Design the member that runs front to back along each side of a laboratory robot's base. One is needed on the left and one on the right, so 400 a year.

Distances are from its front end, heights from the bench:
- It fits between a front and a rear cross bar, 544 mm apart. Two M6 screws enter each end at heights 33 and 47, 10 mm inside the outer face, and reach 15 mm in.
- Clear side panes lie on the outer face. Eight M4 screws at height 24 hold them, at 12, 109, 172, 228, 291, 347, 410 and 507 mm.
- An M8 levelling foot stands at 368 mm, in line with the end screws. It reaches 25 mm up from a lock nut whose top is at 12.
- On an uneven bench that foot may carry 500 N.
- The base is wiped with ethanol.

One drawing can serve both sides if nothing on it is handed. The eight M4 threads therefore go right through the 20 mm width, and panes can be screwed on from either face.

It is a bar of aluminium 6061-T6, 20 x 45 x 544 mm, sawn square, drilled, tapped and painted. The end threads are 17 mm deep for screws that reach 15. Near the front end the first pane screw crosses under the lower M6 thread, with 4 mm of metal between them. The foot's thread, 27 mm deep, falls between two pane screws.

With 500 N on the foot, the bar bends as a beam on its ends: 500 x 368 x 176 / 544 = 59,500 N·mm. Taking only the 12 mm of width beside the thread, that is 59,500 / (12 x 45² / 6) = 15 MPa, which is low for this alloy.

The model, in build123d:

```python
"""Side bar. x is from the middle of its width, y from the middle of the robot's footprint, so that its front end lies at -332, and z from the bench."""

from build123d import *

X, Y, Z = Vector(1, 0, 0), Vector(0, 1, 0), Vector(0, 0, 1)
CUT = Mode.SUBTRACT
SIDES = (-1, 1)
PITCH = {2: 0.4, 2.5: 0.45, 3: 0.5, 4: 0.7, 5: 0.8, 6: 1, 6.35: 0.907, 8: 1.25}
BASE_Z = 12
BAR_T = 20
SIDE_BAR_TOP = 57
FRONT_Y = -352
TOWER_Y = 212
FRAME_X = 446
SIDE_FOOT_Y = 36
SIDE_BAR_X = FRAME_X - BAR_T / 2
SIDE_BAR_BOLTS = [(s * SIDE_BAR_X, z) for s in SIDES for z in (33, 47)]
PANES = [(-350, 157), (-190, 116), (-71, 116), (48, 157)]  # front edge, width
PANE_INSET = 30
PANE_FOOT_Z = 24
PANE_SCREWS_Y = [y + at for y, width in PANES for at in (PANE_INSET, width - PANE_INSET)]


def on_x(x, points):
    return [Vector(x, y, z) for y, z in points]


def on_y(y, points):
    return [Vector(x, y, z) for x, z in points]


def on_z(z, points):
    return [Vector(x, y, z) for x, y in points]


def block(xs, ys, zs, mode=Mode.ADD):
    with Locations((sum(xs) / 2, sum(ys) / 2, sum(zs) / 2)):
        Box(*(abs(b - a) for a, b in (xs, ys, zs)), mode=mode)


def rounds(points, way, d, length, mode=CUT):
    """Cylinders that start on a face whose normal is way, and run into it."""
    with Locations(*[Plane(p, z_dir=way) for p in points]):
        Cylinder(d / 2, length, align=(Align.CENTER, Align.CENTER, Align.MAX), mode=mode)


def tap(points, way, d, depth, floor=0, pitch=0):
    """A thread, coarse unless a pitch is given, and the core hole under it: three pitches more, or down to a flat floor."""
    rounds(points, way, d, depth)
    rounds(points, way, core(d, pitch), floor or depth + 3 * (pitch or PITCH[d]))


def core(d, pitch=0):
    return round((d - (pitch or PITCH[d])) * 20) / 20


with BuildPart() as bar:
    block((-BAR_T / 2, BAR_T / 2), (FRONT_Y + BAR_T, TOWER_Y), (BASE_Z, SIDE_BAR_TOP))
    for y, way in ((FRONT_Y + BAR_T, -Y), (TOWER_Y, Y)):
        tap(on_y(y, [(0, z) for _, z in SIDE_BAR_BOLTS[:2]]), way, 6, 17)
    tap(on_x(BAR_T / 2, [(y, PANE_FOOT_Z) for y in PANE_SCREWS_Y]), X, 4, BAR_T)
    tap(on_z(BASE_Z, [(0, SIDE_FOOT_Y)]), -Z, 8, 27)

result = bar.part
```
